- Half shell on the inner side of a toy robot's left foot. It carries the lower end of the link that keeps the sole level.
- Datum: the seam, the floor, and the ankle's axis 30 mm above it.
- Link: its eye is 15.5 behind the ankle and 32 high, 8 across, with a 5.12 bore, and lies 3.0 to 10.5 from the seam. Its bar rises from there and bends forward. It swings 12 degrees each way.
- Worst load: a 67 N pull at the toe, 42 from the ankle, puts about 180 N on the eye.
- The outer half offers a 5.15 mm socket in line with the eye; its face is 2.8 on this side of the seam.
- Ankle pin: 3 mm steel. The leg's face is 17.6 from the seam.
- Drive: a gear case stands through the sole, from 32.5 behind the ankle to 22.8 ahead. Its underside is 1.25 above the floor and its front edge there is bevelled by 3.9, so it ends within 21.5 ahead where it passes the sole. It reaches 17.6 from the seam round the motor, and 11.6 round the wheels, which is everything more than 12.6 behind the ankle; only the axle's bearings stand out there, to 13. Its 2.6 mm pegs lie 27.5 behind and 25.5 ahead, 10 high, and end 15 from the seam.
- Front idler: a 10 mm wheel, also through the sole, 4.5 to 8.5 from the seam. Its 2 mm axle is 30 ahead and 5 high, and ends 15 from the seam.
- Two 2.3 × 8 screws join the halves from this side: 35.4 ahead, 12.2 high; 34.2 behind, 22.4 high. The outer half has 4.5 mm spigots there, 1 high.
- 100,000 a year.

The link's load decides this half. A 5 mm post, moulded in one with the ABS shell, carries the eye. Held at one end only, it would see about 180 × 4 = 720 N mm, or 54 MPa, and ABS yields near 45. It therefore runs 1.6 mm past the seam into the outer half's socket. The tip must first take up about 0.1 mm of play there, so I estimate 40 MPa at the root; that is close, and to be tested. A 1.6 mm core hole thins the post for moulding and costs it almost no strength.

Round the post is a slot 10.7 mm deep, open at the top, where the link swings. It starts 4.5 mm below the eye's centre, so the eye clears it by 0.5. The tower that houses it is 12.1 mm wide. The ankle's boss goes on to 17.4 mm, 0.2 short of the leg.

The screws sink into 4.8 mm wells and bear 2.6 mm from the seam. Recesses under them take the spigots.

CAD program (CadQuery, mm):

```python
"""Left foot inner.

X is forward, Y is up and Z leads away from the seam. The origin is on the seam, on the floor below the ankle's axis.
"""

import math
import cadquery as cq

WALL = 1.6
DRAFT = 1.5
BORE_DRAFT = 0.6
LINE_W, LINE_DEPTH = 0.8, 0.4
CLEAR_D, WELL_D, BOSS_D = 2.5, 4.8, 4.6
WELL_WALL, SEAT_H, SPIGOT_H = 1.1, 2.6, 1.0  # the screw's head bears SEAT_H from the seam
FOOT_X = 32.5
ANKLE_Z = 30
LINK_Y = -15.5
LINK_RISE = 2
LINK_POST_D = 5
LINK_X0 = 22
LINK_X1 = 29.5
ANKLE_PIN_D = 3
ANKLE_BOSS_D = 6.6
ANKLE_BOSS_X = 17.4
# height, heel, toe and depth of each row, then how full the rows are at the heel and at the toe
FOOT = [(0, -40, 41.4, 20.4), (5, -42, 42.4, 21.2), (9, -42.6, 41.6, 21.3), (15, -42, 38.4, 21.2), (21, -39.4, 33, 20.2),
        (26, -35.2, 27, 17.6), (30, -29, 20.4, 13.8), (33, -19, 10, 7)]
FOOT_FULL = (3.4, 2.7)
SOLE_Z = 2
SOLE = [(-49, 15.6), (-35.6, SOLE_Z), (39, SOLE_Z), (48, 6), (48, 32.4), (-49, 32.4)]
SKID, SKID_W = [(-38.2, 5), (-35, 1.25), (-33.4, 1.25), (-33.1, 5)], 5  # a ramp under the heel: it catches the robot before it tips back
FOOT_BAND_H = 0.6
FOOT_BAND = [(-50, -3), (50, -3), (50, 18.6), (26.4, 18.6), (23, 15.8), (-26.6, 15.4), (-36.4, 26.4), (-50, 27)]
SOLE_RIM, SOLE_NOTCH = [(5, -3), (50, -3), (50, 6.6), (5, 6)], [(-30, 1), (-27, 1), (-23.4, 5.6), (-25.4, 6.2)]
FOOT_LINES = [[(2, 12), (3.5, 10), (24, 10.8), (27, 13.4), (39.6, 13)], [(-41.6, 21), (-25, 7.4)]]
INSTEP_LINES = [[(-23.4, 17.6), (-20.4, 19.4), (-9, 20)], [(8, 20.6), (16, 19.6), (22, 18)]]
FOOT_SCREWS = [(35.4, 12.2), (-34.2, 22.4)]
TOWER, TOWER_W = [(-19.8, 24), (-19.8, 35.4), (-17.2, 37.6), (3, 37.6), (6, 34.6), (6, 24)], 12.1  # the ankle, inside the shin
MODULE = 0.5
PINION_TEETH = 8
WHEEL_TEETH = 24
CENTRES = MODULE * (PINION_TEETH + WHEEL_TEETH) / 2
SHAFT_D = 2
IDLER_AXLE_L = 30
TYRE_D = 20
TYRE_ROOM = 0.6
IDLER_D = 10
IDLER_W = 4
IDLER_X = 4.5
IDLER_Y = 30
AXLE_Y, AXLE_Z = -20.5, TYRE_D / 2
MOTOR_Y = AXLE_Y + 4 * CENTRES
CASE_WALL = 1.15
CASE_X = 17.6
CASE_REAR_X = 11.6
CASE_STEP_Y = -12.6
CASE_PEGS, CASE_PEG_D, CASE_PEG_X = (-27.5, 25.5), 2.6, 15


def lean(degrees):
    return math.tan(math.radians(degrees))


def running(steps):
    """The running total of the steps, from 0."""
    totals = [0]
    for step in steps:
        totals.append(totals[-1] + step)
    return totals


def evenly(rows, count):
    """Rows at even steps, on curves that pass through the given ones and never overshoot them."""
    steps = [math.hypot(b[0] - a[0], max(abs(q - p) for p, q in zip(a[1:], b[1:]))) for a, b in zip(rows, rows[1:])]
    rates = [[(q - p) / h for p, q in zip(a, b)] for a, b, h in zip(rows, rows[1:], steps)]
    slopes = [rates[0], *([2 * p * q / (p + q) if p * q > 0 else 0 for p, q in zip(a, b)] for a, b in zip(rates, rates[1:])), rates[-1]]
    starts, out = running(steps), []
    for i in range(count):
        s = starts[-1] * i / (count - 1)
        k = min(sum(start <= s for start in starts), len(steps)) - 1
        t, h = (s - starts[k]) / steps[k], steps[k]
        out.append([(1 + 2 * t) * (1 - t) ** 2 * a + t * (1 - t) ** 2 * h * p + t * t * (3 - 2 * t) * b + t * t * (t - 1) * h * q
                    for a, b, p, q in zip(rows[k], rows[k + 1], slopes[k], slopes[k + 1])])
    return out


def arch(place, a, b, depth, spans):
    """Points over a superellipse from a to b, which leans in from the parting for draft."""
    fine, half = [], (b - a) / 2
    for k in range(201):
        across, rise = -math.cos(k * math.pi / 200), math.sin(k * math.pi / 200) * (k < 200)
        power = 2 / FOOT_FULL[across > 0]
        rise **= power
        x = a + half + (half - min(lean(2) * depth, half / 2) * rise) * math.copysign(abs(across) ** power, across)
        fine.append(cq.Vector(x, place, depth * rise))
    run = running(math.hypot((q.x - p.x) / half, (q.z - p.z) / depth) for p, q in zip(fine, fine[1:]))
    points = [fine[0]]
    for k in range(1, spans):
        s = run[-1] * k / spans
        i = sum(r <= s for r in run) - 1
        points.append(fine[i] + (fine[i + 1] - fine[i]) * ((s - run[i]) / (run[i + 1] - run[i])))
    return [*points, fine[-1]]


def body(grow=0.0, count=14, spans=10):
    """One half of the sculpted foot, standing on the parting plane; grow moves its surface out, or in for the room."""
    up = cq.Vector(0, 0, 1)
    grid = [arch(*row, spans) for row in evenly(FOOT, count)]
    sections = []
    for i, row in enumerate(grid):
        points, outs = [], []
        for j, p in enumerate(row):
            if j in (0, spans):
                over = up * (1 if j == 0 else -1)
            else:
                over = (row[j + 1] - p).normalized() + (p - row[j - 1]).normalized()
            outs.append(over.cross(grid[min(i + 1, count - 1)][j] - grid[max(i - 1, 0)][j]).normalized())
            points.append(p + outs[-1] * grow)
        if i in (0, count - 1):
            level = sum(q.y for q in points) / len(points)
            points = [cq.Vector(p.x, level, p.z) for p in points]
            outs = [cq.Vector(o.x, 0, 0) for o in outs]
        ways = [(up - outs[0] * lean(2)) * (points[1] - points[0]).Length,
                (outs[-1] * lean(2) - up) * (points[-1] - points[-2]).Length]
        curve = cq.Edge.makeSpline(points, tangents=ways, parameters=list(range(spans + 1)), scale=False)
        sections.append(cq.Wire.assembleEdges([curve]))
    surface = cq.Solid.makeLoft(sections).Faces()[0]
    edges = sorted(surface.Edges(), key=lambda e: e.positionAt(0.5).z)
    chords = [cq.Edge.makeLine(e.startPoint(), e.endPoint()) for e in edges[2:]]
    wires = [[*edges[:2], *chords], *([e, c] for e, c in zip(edges[2:], chords))]
    flats = [cq.Face.makeFromWires(cq.Wire.assembleEdges(w)) for w in wires]
    return cq.Solid.makeSolid(cq.Shell.makeShell([surface, *flats])).fix()


def inset(outline, by):
    """The outline moved inward."""
    corners = [cq.Vector(*p) for p in outline]
    turn = math.copysign(1, sum(a.x * b.y - b.x * a.y for a, b in zip(corners, corners[1:] + corners[:1])))
    out = []
    for k, p in enumerate(corners):
        a, b = (cq.Vector(-d.y, d.x).normalized() * turn for d in (p - corners[k - 1], corners[(k + 1) % len(corners)] - p))
        q = p + (a + b) * (by / (1 + a.dot(b)))
        out.append((q.x, q.y))
    return out


def prism(outline, z0, z1, draft=DRAFT, at=None):
    """An outline drawn from z0 to z1, true to size at one height. Positive draft narrows it upward."""
    at = z0 if at is None else at
    wires = [cq.Wire.makePolygon([cq.Vector(x, y, z) for x, y in inset(outline, (z - at) * lean(draft))], close=True) for z in (z0, z1)]
    return cq.Solid.makeLoft(wires, True)


def rect(x0, x1, y0, y1):
    return [(x0, y0), (x1, y0), (x1, y1), (x0, y1)]


def strip(line, width):
    """The outline of a band along a line."""
    sides, points = ([], []), [cq.Vector(*p) for p in line]
    for k, p in enumerate(points):
        ways = [d.normalized() for d in (p - points[max(k - 1, 0)], points[min(k + 1, len(points) - 1)] - p) if d.Length > 0]
        a, b = (cq.Vector(-d.y, d.x) for d in (ways[0], ways[-1]))
        for edge, s in zip(sides, (1, -1)):
            edge.append((p + (a + b) * (s * width / 2 / (1 + a.dot(b)))).toTuple()[:2])
    return sides[0] + sides[1][::-1]


def peg(at, d, z0, z1, draft=BORE_DRAFT):
    """A round pin, d across at z0. Positive draft narrows it toward z1."""
    h = abs(z1 - z0)
    return cq.Solid.makeCone(d / 2, d / 2 - h * lean(draft), h, cq.Vector(*at, z0), cq.Vector(0, 0, math.copysign(1, z1 - z0)))


def engraving(level, *outlines):
    """What is cut away to sink the outlines down to that level above the foot."""
    drawn = cq.Workplane("XY", origin=(0, 0, 0.5))
    for outline in outlines:
        drawn = drawn.polyline(outline).close()
    return drawn.extrude(39.5).cut(body(level))


def depth_at(solid, at):
    """How high a solid stands there; beside it, a place below the parting."""
    ray = cq.Edge.makeLine(cq.Vector(at.x, at.y, -5), cq.Vector(at.x, at.y, 50))
    return max((v.Center().z for v in ray.intersect(solid).Vertices()), default=-2)


def bevelled(outline, lower, upper):
    """An outline drawn through the foot, with sides that slope between two rings; each is (how far inside the outline, how far above the foot)."""
    slope, rings = math.copysign(0.3, upper[0] - lower[0]), [[], [], [], []]
    low_body, high_body = body(lower[1]), body(upper[1])
    outlines = [[cq.Vector(*p) for p in inset(outline, by)] for by in (lower[0] - slope, lower[0], upper[0], upper[0] + slope)]
    for n in range(len(outline)):
        edges = [(o[n], o[(n + 1) % len(o)]) for o in outlines]
        count, rows = max(round((edges[1][1] - edges[1][0]).Length / 1.5), 3), []
        for k in range(count + 1):
            foot, low, high, top = (a + (b - a) * (k / count) for a, b in edges)
            low = low + cq.Vector(0, 0, depth_at(low_body, low))
            high = high + cq.Vector(0, 0, depth_at(high_body, high))
            past = (high - low) * min(0.4, 0.2 / abs(upper[0] - lower[0]))
            rows.append((foot + cq.Vector(0, 0, -9), low - past, high + past, top + cq.Vector(0, 0, 44)))
        for ring, points in zip(rings, zip(*rows)):
            ring.append(cq.Edge.makeSpline(list(points), parameters=list(range(count + 1))))
    sides = [cq.Face.makeRuledSurface(a, b) for below, above in zip(rings, rings[1:]) for a, b in zip(below, above)]
    ends = [cq.Face.makeFromWires(cq.Wire.assembleEdges(ring)) for ring in (rings[0], rings[-1])]
    return cq.Solid.makeSolid(cq.Shell.makeShell([*sides, *ends])).fix()


def panel(height, outline, on=0.0):
    """A raised panel with bevelled edges, which stands on the foot or on a level above it."""
    return cq.Workplane(obj=body(height)).intersect(bevelled(outline, (0, on), (height - on, height)))


def foot_skin():
    return (
        cq.Workplane(obj=body())
        .cut(engraving(-LINE_DEPTH, *(strip(line, LINE_W) for line in INSTEP_LINES)))
        .union(panel(FOOT_BAND_H, FOOT_BAND))
        .cut(engraving(FOOT_BAND_H - LINE_DEPTH, SOLE_NOTCH, *(strip(line, LINE_W) for line in FOOT_LINES)))
        .union(panel(FOOT_BAND_H + 0.5, SOLE_RIM, on=FOOT_BAND_H))
        .intersect(prism(SOLE, -2, 41, 1, at=0))
        .union(prism(TOWER, 0, TOWER_W))
        .union(prism(SKID, 0, SKID_W / 2))
        .union(peg((0, ANKLE_Z), ANKLE_BOSS_D + 0.4, 2, ANKLE_BOSS_X, BORE_DRAFT))
    )


def foot_room():
    return (
        cq.Workplane(obj=body(-WALL))
        .intersect(prism(inset(SOLE, WALL), -2, 41, 1, at=0))
        .union(prism(inset(TOWER, WALL), 0, TOWER_W - 1.4))
    )


def make_left_foot_inner():
    ankle, eye, idler = (0, ANKLE_Z), (LINK_Y, ANKLE_Z + LINK_RISE), (IDLER_Y, IDLER_D / 2)
    near, far = FOOT_X - LINK_X1 - 0.2, FOOT_X - LINK_X0 + 0.2
    inside = [peg(ankle, ANKLE_BOSS_D, TOWER_W - 1.5, 40, -BORE_DRAFT), peg(idler, SHAFT_D + 2.6, IDLER_X + IDLER_W + 0.4, 40, -1)]
    pins = [peg(idler, SHAFT_D + 0.25, IDLER_X + IDLER_W, IDLER_AXLE_L / 2 + 0.3, BORE_DRAFT)]
    for y in CASE_PEGS:
        inside.append(peg((y, AXLE_Z), CASE_PEG_D + 2.2, CASE_REAR_X + 0.15, 40, -1))
        pins.append(peg((y, AXLE_Z), CASE_PEG_D + 0.15, CASE_REAR_X - 0.3, CASE_PEG_X + 0.4, BORE_DRAFT))

    # the gear tray and the idlers come through the sole
    for y0, y1, x in ((AXLE_Y - TYRE_D / 2 - TYRE_ROOM - CASE_WALL - 0.5, CASE_STEP_Y + 1, CASE_REAR_X + 0.2), (CASE_STEP_Y - 0.4, MOTOR_Y + 10.4, CASE_X + 0.2),
                      (MOTOR_Y + 9, IDLER_Y + IDLER_D / 2 + 0.4, IDLER_X + IDLER_W + 0.3)):
        pins.append(prism(rect(y0, y1, 0.5, SOLE_Z + WALL + 0.9 + x / 100), 0, x, BORE_DRAFT))
    outside = [peg(ankle, ANKLE_PIN_D + 0.1, TOWER_W - 2, ANKLE_BOSS_X + 0.5, -BORE_DRAFT)]
    slot = prism([(-21, eye[1] - 4.5), (-3.6, eye[1] - 4.5), (-3.6, 39), (-21, 39)], 0, far, BORE_DRAFT)
    post = peg(eye, LINK_POST_D + 2 * (far - near) * lean(BORE_DRAFT), far + 0.5, -1.6, BORE_DRAFT)
    pins.append(slot.cut(post))
    outside.append(peg(eye, 1.6, 0, far + 2, -BORE_DRAFT))

    # wells for the screws' heads
    for at in FOOT_SCREWS:
        inside.append(peg(at, WELL_D + 2 * WELL_WALL, -1, 40, -BORE_DRAFT))
        pins.append(peg(at, BOSS_D + 0.15, -0.5, SPIGOT_H, DRAFT))
        outside += [peg(at, WELL_D, SEAT_H, 40, -BORE_DRAFT), peg(at, CLEAR_D, 0.5, SEAT_H + 0.5, -BORE_DRAFT)]

    hollow = foot_room()
    for boss in inside:
        hollow = hollow.cut(boss)
    shell = foot_skin().cut(hollow).union(post)
    for tool in pins + outside:
        shell = shell.cut(tool)
    return shell


result = make_left_foot_inner()
```
